- Job: the hand grip at the end of a filter wrench's spindle. It is twisted to tighten the tool, then pulled sideways as a lever.
- Datum: the spindle's shoulder, 14 mm in diameter, against which the part seats.
- Spindle tail beyond it: 10.96 mm in diameter, 23 mm long, with a hard straight knurl 11.05 mm over its crests from 4 to 20.3 mm.
- Circlip DIN 471 11 x 1, 14.1 mm outside, in a groove that starts at 20.3 mm; it is fitted after this part, with pliers.
- A steel nut, 27.5 mm across flats with a 14.6 mm countersink, runs up against the seating end and can push with 1.9 kN.
- Hand loads: 4 Nm of twist, 150 N sideways. Hands are oily.
- Room: 40 mm in diameter, and 40 mm outward from the datum.
- Keep it light and cheap; 10,000 a year.

The knurl has to cut its own grooves in the bore, so the metal should be soft, and the grip needs ribs that cost nothing to form. Die-cast zinc gives both. The die parts at the rim of the head, 13.5 mm from the nose, and the bore is reamed to 11 mm.

The bore is 20 mm long, so the circlip sits just behind its end. The nose is 17.5 mm across, wide enough to meet the nut outside its countersink. From there a conical neck widens to the head.

The head measures 32 mm over its ribs, for a firm twist inside the 40 mm allowed. Eighteen tapered ribs stand in two fields, with a plain land between them on each side; one land takes the gate. A pocket 11.5 mm deep cores out the head. It saves zinc, leaves walls of about 2.5 mm near the mouth and round the bore's end, and gives the pliers room.

The model, in FreeCAD:

```python
"""Knob. A conical neck and a ribbed head, cored out from its end."""

from math import radians, tan
import FreeCAD as App
import Part
from FreeCAD import Vector

CORE_DRAFT = tan(radians(2))
CAST_R = 0.8
LEAD_IN = 0.3  # at the reamed bore's mouth
SEAT_D, SEAT_L = 11, 20  # the knob's bore
NOSE_D, NECK_D, NECK_L, RIM_AT = 17.5, 22.5, 11.5, 13.5
HEAD_D, HEAD_END_D, KNOB_L, HEAD_EDGE_R = 30.5, 29.5, 25.5, 2
RIB_CREST_D, RIB_R, RIB_END_R, RIB_L, RIB_STEP, RIBS_A_SIDE = 32, 1.7, 1.4, 9.5, 13, 9
POCKET_D, POCKET_HUB_D, POCKET_DEPTH = 24.5, 16, 11.5


def circles(shape, heights):
    """The circular edges of a shape that are centred at the given heights."""
    return [e for e in shape.Edges
            if isinstance(e.Curve, Part.Circle) and round(e.Curve.Center.z, 3) in heights]


floor, field = KNOB_L - POCKET_DEPTH, RIB_STEP * (RIBS_A_SIDE - 1)
rib = Part.makeCone(RIB_R, RIB_END_R, RIB_L)
rib = rib.makeFillet(CAST_R, circles(rib, [RIB_L]))

neck, end = [(NOSE_D / 2, 0), (NECK_D / 2, NECK_L)], (HEAD_END_D / 2, KNOB_L)
pocket = [(POCKET_D / 2, KNOB_L), (POCKET_D / 2 - POCKET_DEPTH * CORE_DRAFT, floor),
          (POCKET_HUB_D / 2 + (SEAT_L - floor) * CORE_DRAFT, floor), (POCKET_HUB_D / 2, SEAT_L)]
profile = [(0, 0), *neck, (HEAD_D / 2, RIM_AT), end, *pocket, (0, SEAT_L), (0, 0)]
outline = Part.makePolygon([Vector(x, 0, z) for x, z in profile])
knob = Part.Face(outline).revolve(Vector(0, 0, 0), Vector(0, 0, 1), 360)

head_edge = max(circles(knob, [KNOB_L]), key=lambda e: e.Curve.Radius)
knob = knob.makeFillet(HEAD_EDGE_R, [head_edge])
knob = knob.makeFillet(CAST_R, circles(knob, [0, NECK_L, floor, SEAT_L]))

# Two fields of ribs, with a plain land between them on each side
rib = rib.translated(Vector(RIB_CREST_D / 2 - RIB_R, 0, RIM_AT))
for middle in (90, 270):
    ribs = [
        rib.rotated(Vector(0, 0, 0), Vector(0, 0, 1), middle - field / 2 + i * RIB_STEP)
        for i in range(RIBS_A_SIDE)
    ]
    knob = knob.fuse(ribs).removeSplitter()

mouth_r = SEAT_D / 2 + LEAD_IN
knob = knob.cut(Part.makeCylinder(SEAT_D / 2, KNOB_L))
knob = knob.cut(Part.makeCone(mouth_r, 0, mouth_r))

result = knob
Part.show(result)
```
